Two heavy connectors feed a hanging welding arm, and they need a panel that closes the box in the arm's base. Quantity is 60 a year.

Work from the panel's centre, x across and y up. The box has M5 threads at x ±88, y ±75. Its face extends 99 to each side, 93 up and 89 down; the room behind is 158 × 134.

The connectors sit upright at x = ±58. Each has a flange 43 × 140 with M4 clearance holes on 32 × 130, and an insert 33 × 108 that reaches 18 behind the flange. They weigh 0.65 kg each, and fitters pull on them with their cables.

Behind the panel, between the inserts, hangs a small circuit board, 64 × 96, on M3 spacers at 56 × 88. The outside faces welding dust and spatter, and the joint is closed with sealing compound.

The connectors are fitted from outside, with no room for nuts this near the box's walls, so the panel itself must hold their screws. That sets the thickness: 6 mm gives an M4 thread more than eight turns, where 2 mm sheet would give fewer than three.

I take mild steel S235, laser cut to 190 × 170 with 6 mm corners. That covers the opening with at least 16 mm of overlap all round and stays on the box's face.

Two windows of 35 × 112 pass the inserts with 1 mm to spare at each side. Eight M4 threads surround them. Four 5.5 mm holes at the corners take the M5 screws, whose heads clear the connector flanges by about 7 mm. Four 3.4 mm holes in the middle hold the board's spacers. The plate is flat, so it seals on a thin bead of compound, and it is painted against rust.

The model, in CadQuery:

```python
"""Connector panel."""

import cadquery as cq

CLEARANCE = {3: 3.4, 4: 4.5, 5: 5.5, 6: 6.6, 8: 9, 10: 11, 12: 13.5, 16: 17.5, 20: 22}
PANEL = (190, 170, 6)
PANEL_SCREWS = (176, 150)
PLUG_Y = 58
PLUG_WINDOW = (35, 112)
PLUG_SCREWS = (32, 130)
BOARD_SCREWS = (56, 88)


def corners(span, at=(0, 0)):
    return [(at[0] + i * span[0] / 2, at[1] + j * span[1] / 2) for i in (-1, 1) for j in (-1, 1)]


PLUG_SPOTS = [spot for y in (-PLUG_Y, PLUG_Y) for spot in corners(PLUG_SCREWS, (y, 0))]

windows = (
    cq.Workplane("XY")
    .pushPoints([(-PLUG_Y, 0), (PLUG_Y, 0)])
    .rect(*PLUG_WINDOW)
    .extrude(PANEL[2])
    .edges("|Z")
    .fillet(3)
)

panel = (
    cq.Workplane("XY")
    .box(*PANEL, centered=(True, True, False))
    .edges("|Z")
    .fillet(6)
    .faces(">Z")
    .workplane(origin=(0, 0, PANEL[2]))
    .pushPoints(corners(PANEL_SCREWS))
    .hole(CLEARANCE[5])
    .pushPoints(PLUG_SPOTS)
    .hole(4)
    .pushPoints(corners(BOARD_SCREWS))
    .hole(CLEARANCE[3])
    .cut(windows)
)

result = panel
```
